Closes the flat gear case that turns a toy robot's torso, and carries two switches. Datum: the torso's axis, z = 0 at the case's rim.
- Case rim: within x −35 to 11.6, y −11.3 to 22.3, with ears at the bosses below.
- Four 4.8 mm bosses come down through the lid at (10.5, 13.3), (±9, −14.3) and (−35, −3); their shoulders press at z = 2.0.
- A 16 mm post turns at (0, 0). It is put in from above once the lid is on, and its 25.3 mm gear turns over the lid from z = 3.3 to 7.3. A 14.4 mm pinion at (−18, 0) is already fitted when the lid goes on.
- 1.5 mm gear pins end at z = 1.35, at (−24.5, 9.5) and (−14.6, 13.0). Their gears end at z = −0.2 and −4.0.
- Two switches, 6 wide, 5 long and 3.8 high, centred at z = 8.6, face the axis from 13.1 mm, at 90° and 140° from +x.
- 100,000 a year.

Everything the lid touches is located from above or below, so it is one ABS moulding that draws straight along the axis. The plate is 2 mm thick, which fills the space between case and boss shoulders: the screws that hold the case clamp the lid as well. Its ears have 5.04 mm holes, so the bosses locate it.

The post gets a 16.4 mm hole. The hole over the clutch is 15 mm, so the lid drops over the finished pinion.

Both gear pins end in blind 1.55 mm bores. One gear is much shorter than the other, so a small boss hangs down to z = −3.8 and keeps it from climbing its pin.

Each switch stands on ribs and in an L-shaped corner that fixes its side and back. The corner reaches 1.6 mm up the switch, enough to place it while the cement sets.

The part in build123d (millimetres):

```python
"""Waist lid. Here z counts from the ground: the case's rim, z = 0 in the brief, is at 48.7."""

import math
from build123d import *

draft = 0.7  # upright faces lean by 0.5 to 1 degree, but the holes are straight
boss_d = 4.8
pin_d = 1.5
deck_bosses = [(10.5, 13.3), (9, -14.3), (-9, -14.3), (-35, -3)]  # they come down through the lid
detector_l = 5
stages = [(0.5, 8, 28), (0.5, 10, 32), (0.5, 10, 36), (1, 12, 24)]
centres = [m * (a + b) / 2 for m, a, b in stages]
case_line = [(-26, -11.3, 8), (11.6, -11.3, 9), (11.6, 4, 6), (6.2, 10.5), (6.2, 22.3, 9), (-35, 22.3, 11.5), (-35, 4, 8), (-29, -5, 8)]
waist_z = 37.5  # where the waist gears begin
waist_turns = [180, 124.5, 19.5, -11.5]  # from the post to the clutch, second gear, first gear and motor
case_z, lid_z = waist_z - 2, (48.7, 50.7)
post_d = 16
centre_switch_r = 13.1
centre_switch_z = 57.3
centre_turns = (90, 140)
ADD = Mode.ADD
CUT = Mode.SUBTRACT
TOOL = Mode.PRIVATE
ACROSS = {"x": Plane.YZ, "y": Plane(origin=(0, 0, 0), x_dir=(0, 0, 1), z_dir=(0, 1, 0)), "z": Plane.XY}


def polar(r, angle, about=(0, 0)):
    return about[0] + r * math.cos(math.radians(angle)), about[1] + r * math.sin(math.radians(angle))


def rect(a0, a1, b0, b1, r=0):
    return [(a0, b0, r), (a1, b0, r), (a1, b1, r), (a0, b1, r)]


def strip(a, b, width):
    turn = math.degrees(math.atan2(b[1] - a[1], b[0] - a[0]))
    return [polar(width / 2, turn + side, end) for end, side in ((a, -90), (b, -90), (b, 90), (a, 90))]


def unpacked(corners):
    """A list among the corners is a curve through its points."""
    return [p for c in corners for p in (c if isinstance(c, list) else [c])]


def winding(corners):
    points = unpacked(corners)
    return math.copysign(1, sum(a[0] * b[1] - a[1] * b[0] for a, b in zip(points, points[1:] + points[:1])))


def inset(corners, by):
    """The outline moved inward."""
    flat, way = unpacked(corners), winding(corners)
    points = [Vector(p[:2]) for p in flat]
    moved = []
    for k, (p, corner) in enumerate(zip(points, flat)):
        into, out = (p - points[k - 1]).normalized(), (points[(k + 1) % len(points)] - p).normalized()
        q = p + Vector(0, 0, way).cross(into + out) * (by / (1 + into.dot(out)))
        r = corner[2] if len(corner) > 2 else 0
        moved.append((q.X, q.Y, r and max(r - by * math.copysign(1, way * into.cross(out).Z), 0.3)))
    moved.reverse()
    return [[moved.pop() for _ in c] if isinstance(c, list) else moved.pop() for c in corners]


def sketch(corners):
    """The face inside an outline of corners, rounded corners and curves."""
    if winding(corners) < 0:
        corners = [c[::-1] if isinstance(c, list) else c for c in corners[::-1]]
    ends = [(Vector(c[0][:2]), Vector(c[-1][:2])) if isinstance(c, list) else (Vector(c[:2]),) * 2 for c in corners]
    runs = []
    for k, c in enumerate(corners):
        p = ends[k][0]
        if isinstance(c, list):
            points = [Vector(q[:2]) for q in c]
            runs.append((*ends[k], Edge.make_three_point_arc(*points) if len(c) == 3 else Edge.make_spline(points)))
        elif len(c) > 2 and c[2]:
            back, on = (ends[k - 1][1] - p).normalized(), (ends[(k + 1) % len(ends)][0] - p).normalized()
            half = math.radians(back.get_angle(on)) / 2
            a, b = p + back * (c[2] / math.tan(half)), p + on * (c[2] / math.tan(half))
            runs.append((a, b, Edge.make_three_point_arc(a, p + (back + on).normalized() * (c[2] / math.sin(half) - c[2]), b)))
        else:
            runs.append((p, p, None))
    edges = []
    for (_, last, curve), (first, _, _) in zip(runs, runs[1:] + runs[:1]):
        edges += [curve] if curve else []
        edges += [Edge.make_line(last, first)] if (first - last).length > 1e-6 else []
    return Face(Wire(edges))


def across(axis, corners, way=1):
    """An outline as it is drawn on the plane across that axis, seen from either side."""
    def drawn(c):
        a, b = (c[1], c[0]) if axis == "y" else c[:2]
        return (a, b * way, *c[2:])
    return [across(axis, c, way) if isinstance(c, list) else drawn(c) for c in corners]


def plane(axis, level, way=1):
    flat = ACROSS[axis].offset(level)
    return Plane(flat.origin, flat.x_dir, flat.z_dir * way)


def apply(solids, mode, at=None):
    solids = [at * s for s in solids] if at else solids
    if mode != TOOL:
        add(solids, mode=mode)
    return solids[0] if len(solids) == 1 else solids


def pads(axis, outlines, start, end, taper=draft, mode=ADD, at=None):
    """Extrudes outlines from start to end. They narrow by the taper on the way, or widen if it is negative."""
    if taper < 0:
        outlines = [inset(o, abs(end - start) * math.tan(math.radians(taper))) for o in outlines]
        start, end, taper = end, start, -taper
    way = 1 if end > start else -1
    length, solids = abs(end - start), []
    for outline in (across(axis, o, way) for o in outlines):
        if taper and any(isinstance(c, list) for c in outline):
            tip = Pos(Z=length) * sketch(inset(outline, length * math.tan(math.radians(taper))))
            solids.append(loft([sketch(outline), tip], ruled=True, mode=TOOL).solid())
        else:
            solids.append(extrude(sketch(outline), length, dir=(0, 0, 1), taper=taper, mode=TOOL).solid())
    return apply([plane(axis, start, way) * s for s in solids], mode, at)


def pad(axis, outline, start, end, taper=draft, mode=ADD, at=None):
    return pads(axis, [outline], start, end, taper, mode, at)


def bosses(axis, places, d, start, end, taper=draft, mode=ADD, at=None):
    """Round bosses, of diameter d at the start."""
    way, length = 1 if end > start else -1, abs(end - start)
    tip = d / 2 - length * math.tan(math.radians(taper))
    boss = Solid.make_cone(d / 2, tip, length) if taper else Solid.make_cylinder(d / 2, length)
    return apply([plane(axis, start, way) * (Pos(p) * Rot(Z=37) * boss) for p in across(axis, places, way)], mode, at)


def holes(axis, places, d, start, end, taper=0, at=None):
    return bosses(axis, places, d, start, end, taper, CUT, at)


waist_axes = [(0, 0)]  # post, clutch, second gear, first gear, motor
for distance, turn in zip(reversed(centres), waist_turns):
    waist_axes.append(polar(distance, turn, waist_axes[-1]))
case_ear_d = 7
waist_pin_z = case_z + 0.55
gear_pin_l = 14
centre_frames = [Rot(Z=turn - 90) for turn in centre_turns]


def case_ears(start, end):
    for place in deck_bosses:
        toward = (-27, 0) if place[0] < -30 else (place[0] / 2, place[1] / 2)
        pad("z", strip(place, toward, case_ear_d - 1.4), start, end)
        bosses("z", [place], case_ear_d, start, end)


front, back, seat = centre_switch_r, centre_switch_r + detector_l, centre_switch_z - 1.9
with BuildPart() as part:
    pad("z", case_line, *lid_z)
    case_ears(*lid_z)
    bosses("z", [waist_axes[3]], 3.8, lid_z[0], waist_z + 7.4, 1)
    # The cradles of the centre switches
    for frame in centre_frames:
        pads("z", [rect(-2.6, -1.4, front, back + 0.5), rect(2, 3.5, front + 0.2, back + 0.5)], seat, lid_z[1] - 0.5, -0.55, at=frame)
        pad("z", [(3.05, front), (4.25, front), (4.25, back + 1.2), (-3, back + 1.2), (-3, back), (3.05, back)], centre_switch_z - 0.3, lid_z[1] - 0.5, -0.55, at=frame)
    holes("z", [(0, 0)], post_d + 0.4, *lid_z)
    holes("z", [waist_axes[1]], 15, *lid_z)
    holes("z", waist_axes[2:4], pin_d + 0.05, waist_z + 7, waist_pin_z + gear_pin_l + 0.1)
    holes("z", deck_bosses, boss_d + 0.24, *lid_z)

result = part.part
```
